- Cools three diodes of an alternator and collects their current, 100 A in all. It is live.
- Datum: underside, at the middle diode; x along the row, y toward the free air space, z up, in mm.
- Diodes: knurled, 12.77 across, 8 high, at x = −20, 0 and 20, leads up. About 33 W each; junction limit 200 °C.
- It stands on insulating washers, 24 across, at x = ±38. Plastic sleeves, 7.9 across, pass through there with the screws.
- A terminal block rests on top at z = 9.
- Output strap: M5 screw at x = 60.3, y = 0.7, seat at z = 12.
- Air enters from above at y = 15.5 to 43.5 and leaves below at y = 42 to 60.
- Limits: y from −13 to 53, z up to 41.
- Air at 80 °C; 30,000 a year.

Standing on insulators, this part can shed its 100 W only to air. So the space beside the diodes is filled with 11 fins, 35 mm long and 35 mm high, on a 4 mm spine. Their sides give 11 × 2 × 35 × 35 mm = 0.027 m². They run along the path from inlet to outlet.

Die casting in A380 makes fins, bar and strap tail in one piece. The fins taper from 3 mm at the foot to 1.3 mm at the top for draft.

Each diode seat is bored to 12.68 mm, a 0.09 mm press, and stops at a 1 mm ledge that sets the depth. The end holes are 8.2 mm, to clear the sleeves. The tail is faced and tapped M5, and the metal stays bare for contact.

The fins sit toward the strap's end, so the diode at x = −20 is farthest from them and runs hottest. I estimate up to 195 °C at its junction, which a heat run must confirm.

The model, in FreeCAD:

```python
"""Positive heat sink."""

import FreeCAD as App
import Part
from FreeCAD import Vector
from math import cos, degrees, radians, sqrt, tan

STOCK = 0.5
LEAD_IN = 0.5
SPLIT = 79
REAR_END = 126.5
HOUSE_WALL = 3
OUTER_DRAFT = 3
INNER_DRAFT = 1.5
SHELF_X, SHELF_Y, SHELF_ANGLE = 62, 24, 25
STUD_COLLAR, STUD_SIDE, STUD_INBOARD, STUD_Z = 5, 1, 2, 113  # 5/16-18 UNC
INSULATOR_T = 2.5
BRIDGE_X, BRIDGE_Y, ROW, DIODE_PITCH, MOUNT_X = -14, -17, 11.5, 20, 38
DIODE_SEAT = 12.68
DIODE_H = 8
SEAT_Z = 83
SINK_TOP = 94
SINK_HALF_W = 9.25
SINK_WASHER = 2
SLEEVE_HOLE = 8.2
FINS, FIN_PITCH, FIN_ROOT, FIN_LENGTH = 11, 6.4, 3, 35
COMB_HEIGHT, COMB_X, COMB_BACK, COMB_FRONT = 35, -BRIDGE_X, 11, 15
STRAP_W = 16
STRAP_REACH = 19
STRAP_Z = 97


def slope(degrees):
    return tan(radians(degrees))


def pos(x=0, y=0, z=0):
    return App.Placement(Vector(x, y, z), App.Rotation())


def turn(axis, angle):
    return App.Placement(Vector(0, 0, 0), App.Rotation(Vector(*axis), angle))


def shelf(z):
    """On the inner face of the housing's sloping side wall, with Y out through the wall.
    From here to STRAP_SCREW, all places but DIODES are in the alternator's coordinates, where the sink's datum lies at (-14, -5.5, 85)."""
    inset = (REAR_END - SPLIT) * slope(OUTER_DRAFT) + HOUSE_WALL + (REAR_END - z) * slope(INNER_DRAFT)
    return (
        pos(STUD_SIDE * SHELF_X, SHELF_Y)
        * turn((0, 0, 1), -STUD_SIDE * SHELF_ANGLE)
        * pos(-STUD_SIDE * STUD_INBOARD, -inset, z)
    )


def terminal():
    """Where the stud enters the wall, with Z along it and Y toward the floor."""
    return shelf(STUD_Z) * turn((1, 0, 0), -90 - INNER_DRAFT)


DIODES = [-DIODE_PITCH, 0, DIODE_PITCH]
PLUS_Z = SEAT_Z + SINK_WASHER
OUTPUT = terminal()
STRAP_SEAT = OUTPUT * pos(z=-INSULATOR_T - STUD_COLLAR)  # a nut clamps the strap to the stud's collar, with no plastic between
STRAP_RISE = (STRAP_SEAT.Base.z - STRAP_Z) / cos(radians(INNER_DRAFT))
STRAP = STRAP_SEAT * pos(y=STRAP_RISE) * turn((1, 0, 0), 90 + INNER_DRAFT)
STRAP_SCREW = (STRAP * pos(0, -STRAP_REACH)).Base
SINK_TAIL = (STRAP_SCREW.x - BRIDGE_X, STRAP_SCREW.y - (BRIDGE_Y + ROW))


def outline(*steps):
    """Edges of a closed outline, counterclockwise from the last step's end.
    A step (x, y) is a line to that point; (x1, y1, x, y) is an arc through the first point to the second."""
    edges = []
    start = Vector(*steps[-1][-2:])
    for step in steps:
        end = Vector(*step[-2:])
        if len(step) == 4:
            edges.append(Part.Arc(start, Vector(*step[:2]), end).toShape())
        else:
            edges.append(Part.LineSegment(start, end).toShape())
        start = end
    return edges


def drafted(edges, height, draft):
    """A solid that narrows upward from the outline. Its sharp inside corners open into cones."""
    inset = height * slope(draft)
    up = Vector(0, 0, height)
    sides, rim = [], []

    def inward(edge, parameter):
        tangent = edge.tangentAt(parameter)
        return Vector(-tangent.y, tangent.x, 0)

    def add_cone(foot, head, centre, axis, angle):
        sides.append(Part.LineSegment(foot, head).toShape().revolve(centre, axis, angle))
        middle = centre + App.Rotation(axis, angle / 2).multVec(head - centre)
        end = centre + App.Rotation(axis, angle).multVec(head - centre)
        rim.append(Part.Arc(head, middle, end).toShape())

    # at each corner, the upper ends of the two edges that meet there and the angle between them
    corners = []
    for before, edge in zip(edges[-1:] + edges[:-1], edges):
        foot = edge.valueAt(edge.FirstParameter)
        a = inward(before, before.LastParameter)
        b = inward(edge, edge.FirstParameter)
        if a.cross(b).z < -1e-6:
            corners.append((foot + up + a * inset, foot + up + b * inset, degrees(a.getAngle(b))))
        else:
            head = foot + up + (a + b) * (inset / (1 + a.dot(b)))
            corners.append((head, head, 0))

    for edge, corner, next_corner in zip(edges, corners, corners[1:] + corners[:1]):
        foot = edge.valueAt(edge.FirstParameter)
        foot_end = edge.valueAt(edge.LastParameter)
        arrival, head, opening = corner
        head_end = next_corner[0]
        if opening:
            add_cone(foot, arrival, foot, Vector(0, 0, -1), opening)
        if isinstance(edge.Curve, Part.Circle):
            angle = degrees(edge.LastParameter - edge.FirstParameter)
            add_cone(foot, head, edge.Curve.Center, edge.Curve.Axis, angle)
        else:
            sides.append(Part.Face(Part.makePolygon([foot, foot_end, head_end, head, foot])))
            rim.append(Part.LineSegment(head, head_end).toShape())

    bottom = Part.Face(Part.Wire(edges))
    top = Part.Face(Part.Wire(rim))
    return Part.Solid(Part.Shell([bottom, top] + sides))


def post(points, foot, top, radius, draft=2):
    """Round cast bosses, or the pins that core holes, from z = foot to z = top, where they have that radius."""
    height = abs(top - foot)
    return [
        Part.makeCone(radius + height * slope(draft), radius, height, Vector(x, y, foot), Vector(0, 0, top - foot))
        for x, y in points
    ]


def cast_fin(end=False):
    """A fin with filleted roots, centred on x = 0. An end fin has no root on its +X side."""
    half, fillet = FIN_ROOT / 2, 1
    heel, tip = COMB_FRONT - 2.5, COMB_FRONT + FIN_LENGTH - half
    toe = half + fillet + 1.1  # long enough to reach past the fillet after the draft
    s = sqrt(0.5)
    bend = half + fillet * (1 - s)
    rise = COMB_FRONT + fillet * (1 - s)

    if end:
        side = [(0, heel), (half * s, heel + half * (1 - s), half, heel + half)]
    else:
        side = [
            (toe, heel),
            (toe, COMB_FRONT),
            (half + fillet, COMB_FRONT),
            (bend, rise, half, COMB_FRONT + fillet),
        ]
    edges = outline(
        (-toe, heel),
        *side,
        (half, tip),
        (0, tip + half, -half, tip),
        (-half, COMB_FRONT + fillet),
        (-bend, rise, -half - fillet, COMB_FRONT),
        (-toe, COMB_FRONT),
    )
    return drafted(edges, COMB_HEIGHT, 1.4)


def cast_bar(width):
    """The diodes' bar, with its ears, the link to the comb and the tail."""
    ear, corner = 15.5 / 2, 2
    flat_x, flat_y = DIODE_PITCH + 11 - corner, SINK_HALF_W - corner  # centre of the bar's corner
    neck = flat_x + sqrt(corner**2 - (ear - flat_y) ** 2)  # where the ear leaves the corner
    bend_x, bend_y = flat_x + corner * sqrt(0.5), flat_y + corner * sqrt(0.5)
    link_left, link_right = COMB_X - (width - 4) / 2, COMB_X + (width - 4) / 2
    link_top = COMB_BACK + 1.5
    tail_x, tail_low, tail_high = SINK_TAIL[0], SINK_TAIL[1] - 6, SINK_TAIL[1] + 6
    tail_root = MOUNT_X + sqrt(ear**2 - tail_low**2)  # where the tail leaves the ear

    edges = outline(
        (-MOUNT_X, ear),
        (-MOUNT_X - ear, 0, -MOUNT_X, -ear),
        (-neck, -ear),
        (-bend_x, -bend_y, -flat_x, -SINK_HALF_W),
        (flat_x, -SINK_HALF_W),
        (bend_x, -bend_y, neck, -ear),
        (MOUNT_X, -ear),
        (MOUNT_X + ear * cos(radians(60)), -ear * cos(radians(30)), tail_root, tail_low),
        (tail_x, tail_low),
        (tail_x, tail_high),
        (link_right, tail_high),
        (link_right, link_top),
        (link_left, link_top),
        (link_left, SINK_HALF_W),
        (-flat_x, SINK_HALF_W),
        (-bend_x, bend_y, -neck, ear),
    )
    return drafted(edges, high, 1.5)


def sink_casting():
    """A finned bar for three diodes.
    It has only the air, so its fins fill the way from the inlet above to the outlet below; its tail takes the output strap."""
    seats = [(x, 0) for x in DIODES]
    width = (FINS - 1) * FIN_PITCH + FIN_ROOT

    # comb
    left, right = COMB_X - width / 2, COMB_X + width / 2
    r = 1.2
    k = r * (1 - sqrt(0.5))
    spine = outline(
        (right - r, COMB_BACK),
        (right - k, COMB_BACK + k, right, COMB_BACK + r),
        (right, COMB_FRONT - r),
        (right - k, COMB_FRONT - k, right - r, COMB_FRONT),
        (left + r, COMB_FRONT),
        (left + k, COMB_FRONT - k, left, COMB_FRONT - r),
        (left, COMB_BACK + r),
        (left + k, COMB_BACK + k, left + r, COMB_BACK),
    )
    sink = drafted(spine, COMB_HEIGHT, 1.4)
    reach = (FINS - 1) / 2 * FIN_PITCH
    fin, end_fin = cast_fin(), cast_fin(end=True)
    parts = [fin.translated(Vector(COMB_X - reach + i * FIN_PITCH, 0, 0)) for i in range(1, FINS - 1)]
    parts.append(end_fin.translated(Vector(COMB_X + reach, 0, 0)))
    parts.append(end_fin.mirror(Vector(0, 0, 0), Vector(1, 0, 0)).translated(Vector(COMB_X - reach, 0, 0)))

    parts.append(cast_bar(width))
    parts += post([SINK_TAIL], 0, STRAP_Z + STOCK - PLUS_Z, STRAP_W / 2, 2)
    sink = sink.multiFuse(parts).removeSplitter()
    return sink.cut(post(seats, high, 0, DIODE_SEAT / 2 - 1.1, 3))


high = SINK_TOP - PLUS_Z
strap_face = Vector(*SINK_TAIL, STRAP_Z - PLUS_Z)

sink = sink_casting()
for x in DIODES:
    sink = sink.cut(Part.makeCylinder(DIODE_SEAT / 2, DIODE_H, Vector(x, 0, high - DIODE_H)))
    sink = sink.cut(
        Part.makeCone(DIODE_SEAT / 2, DIODE_SEAT / 2 + LEAD_IN, LEAD_IN, Vector(x, 0, high - LEAD_IN))
    )
for x in (-MOUNT_X, MOUNT_X):
    sink = sink.cut(Part.makeCylinder(SLEEVE_HOLE / 2, high, Vector(x, 0, 0)))
sink = sink.cut(Part.makeCylinder(STRAP_W / 2 + 2, 1, strap_face))
sink = sink.cut(Part.makeCylinder(5 / 2, strap_face.z, Vector(*SINK_TAIL, 0)))

result = sink.removeSplitter()
Part.show(result)
```
